Under a mower deck, two hatches give access to a belt drive above the plate. They need a cover that keeps grass and stones out of the belt but comes off for a belt change.

The datum is the cutter shaft's axis, x forward, y sideways. The front hatch runs from x -103 to 103 and 104 mm to each side; the rear one from x -283 to -151 and 56 mm to each side. The cutter's hub, 80 mm in diameter, comes down through the cover at the datum and turns at 2,450 rpm. The cutter bar bolts to the hub's lower end and is taken off first.

Below the plate there are 24 mm free above the turning cutter. On top of the plate stands a closed channel, 130 mm to each side of the axis, so nuts can't be reached inside that. Wet clippings and flying grit. 300 a year.

One flat plate covers both hatches, so there is a single part to take off. It is 418 × 310 mm, from x -299 to 119, and laps the hatches by 16 mm or more at the ends.

Its width comes from the channel above the deck. The six M6 bolts sit 144 mm off the axis, where their nuts stand clear of the channel's 130 mm, and the plate runs 11 mm past them. Three bolts a side, 208 and 178 mm apart, keep it against the deck.

The hub passes through an 82 mm hole. That leaves 1 mm all round, tight enough to keep most clippings out, and lets the plate drop off over the hub once the cutter bar is gone.

It is laser-cut from 2 mm S235 and powder coated. With the 4 mm bolt heads it takes 6 of the 24 mm above the cutter. There are no folds, so nothing hangs down to collect wet grass.

The model, in CadQuery:

```python
"""Belt guard. x = 0 lies 95 mm behind the cutter shaft's axis, and z = 0 is the guard's underside."""

import cadquery as cq

SIDES = (-1, 1)  # right, left
CLEAR = {3: 3.4, 4: 4.5, 5: 5.5, 6: 6.6, 8: 9, 10: 11, 12: 13}  # clearance holes
ENGINE_X = 95
GUARD_X, GUARD_HALF, GUARD_T = (-204, 214), 155, 2  # shuts both hatches, and leaves 1 round the hub
GUARD_SCREWS = [(x, s * 144) for x in (-188, 20, 198) for s in SIDES]
BLADE_HUB_D = 80

guard = (
    cq.Workplane("XY")
    .center(sum(GUARD_X) / 2, 0)
    .rect(GUARD_X[1] - GUARD_X[0], 2 * GUARD_HALF)
    .extrude(GUARD_T)
    .edges("|Z")
    .fillet(12)
)
hub_hole = cq.Workplane("XY").center(ENGINE_X, 0).circle((BLADE_HUB_D + 2) / 2).extrude(GUARD_T)
screw_holes = cq.Workplane("XY").pushPoints(GUARD_SCREWS).circle(CLEAR[6] / 2).extrude(GUARD_T)

result = guard.cut(hub_hole).cut(screw_holes)
```
